We need a holder for the chest light of a tabletop robot, 10,000 a year. It carries a lamp board, 22 x 12 x 1 mm, and sends its light forward to one spot of the front cover without lighting up the rest of the body.

It mounts on an upright wall of the inner frame, 2 mm thick, with a window 30.3 mm wide and 6.6 mm high. Take the window's centre on the wall's front face as datum. The board is centred there, lamps forward, with its sockets and leads passing back through the window. The cover's inside is about 11 mm ahead at its nearest, 7.5 mm above the datum, and leans away to about 16 mm ahead at 7.5 mm below it.

It goes on from the front by hand and must come off again without tools. It carries only the board. Dry indoor use. Moulds here can have side slides but no lifters.

The load is a one-gram board, so fit and release decide the shape. ABS, injection moulded, is springy enough for clips.

A shroud 25 x 15 mm and 9 mm deep surrounds the lamps. Its top edge stops about 2 mm short of the cover, but its bottom edge about 7 mm, as the cover leans away, so light can spill out below the spot and at both sides, where the gap widens downward. Look at the first samples in the dark with the cover on; if the spill shows, make the shroud's lower wall 5 mm deeper and slope the front edges of its side walls to meet it, with the clips left as they are. The board drops into a 1.15 mm recess at the back, where the frame's wall traps it, so it needs no screws.

Two squeeze clips pass through the window and catch behind the wall by 0.5 mm a side. They spring from the shroud's front edge, 10 mm from their barbs. At 1.17 mm thick, entry strains them 1.5 x 1.17 x 0.5 / 9.9² = 0.9 %. Sprung from the back face they would be 2.3 mm long and strained over 15 %. The 1.1 mm gap beside the shroud leaves room to squeeze them.

The gap is open to the back and the barbs are reached from the front, so a plain two-part mould makes it.

CAD program (build123d, mm):

```python
"""Light holder. Shrouds the chest light and clips into the upper frame; z points forward. Its squeeze clips spring from the shroud's front edge, 10 from their barbs."""

import math
from build123d import *

DRAFT = 0.75
BARB = 0.5
SPOT_BOARD = (22, 12, 1)
HOLDER_H = 9
HOLDER_WINDOW = (30.3, 6.6)


def tan(degrees):
    return math.tan(math.radians(degrees))


def polygon(points, r=0):
    face = Face(Wire.make_polygon([(u, v, 0) for u, v in points]))
    face = face if face.normal_at().Z > 0 else Face(Wire.make_polygon([(u, v, 0) for u, v in reversed(points)]))
    return face.fillet_2d(r, face.vertices()) if r else face


def prism(plane, points, length, draft=0, r=0):
    """A polygon on the plane, drawn along its normal and narrowing by the draft."""
    face = polygon(points, r)
    return plane * (Solid.extrude_taper(face, (0, 0, length), draft) if draft else Solid.extrude(face, (0, 0, length)))


def rib(xs, ys, zs, way="+z", draft=DRAFT, r=0):
    """A block that has these sizes at its tip, which points along way, and grows toward its root."""
    spans, k, sign = [sorted(v) for v in (xs, ys, zs)], "xyz".index(way[1]), int(way[0] + "1")
    length, root = spans[k][1] - spans[k][0], [sum(s) / 2 for s in spans]
    root[k], grow = spans[k][sign < 0], length * tan(draft)
    u, v = ((spans[i % 3][1] - spans[i % 3][0]) / 2 + grow for i in (k + 1, k + 2))
    plane = Plane(root, [i == (k + 1) % 3 for i in range(3)], [sign * (i == k) for i in range(3)])
    return prism(plane, [(-u, -v), (u, -v), (u, v), (-u, v)], length, draft, r and r + grow)


def block(xs, ys, zs):
    return rib(xs, ys, zs, draft=0)


def span(middle, size):
    return middle - size / 2, middle + size / 2


def both_sides(points):
    """An outline that is symmetric about x = 0, from its right half."""
    return [*points, *((-x, y) for x, y in reversed(points))]


def holder_legs():
    return rib((-20, 20), span(0, HOLDER_WINDOW[1] - 1.9), (-4.4, HOLDER_H), draft=3)


(length, width, thick), edge, root = SPOT_BOARD, HOLDER_WINDOW[0] / 2, HOLDER_H - 1.4
with BuildPart() as holder:
    add(prism(Plane.XY, both_sides([(length / 2 + 1.5, -width / 2 - 1.5), (length / 2 + 1.5, width / 2 + 1.5)]), HOLDER_H, DRAFT, 1.5))
    profile = [(length / 2, 0), (length / 2, HOLDER_H), (edge - 0.3, HOLDER_H), (edge - 0.15, -2.3), (edge + BARB, -2.3), (edge + BARB, -2.7), (edge - 0.4, -4.4), (edge - 1.3, -4.4),
               (edge - 1.45, root), (length / 2 + 1.65, root), (length / 2 + 1.55, 0)]
    add([prism(Plane.XZ.offset(-4), [(s * x, z) for x, z in profile], 8) & holder_legs() for s in (1, -1)])
    add(rib(span(0, length - 1.8), span(0, width - 1.2), (0, HOLDER_H), r=1), mode=Mode.SUBTRACT)
    add(block(span(0, length + 0.2), span(0, width + 0.2), (0, thick + 0.15)), mode=Mode.SUBTRACT)

result = holder.part
```
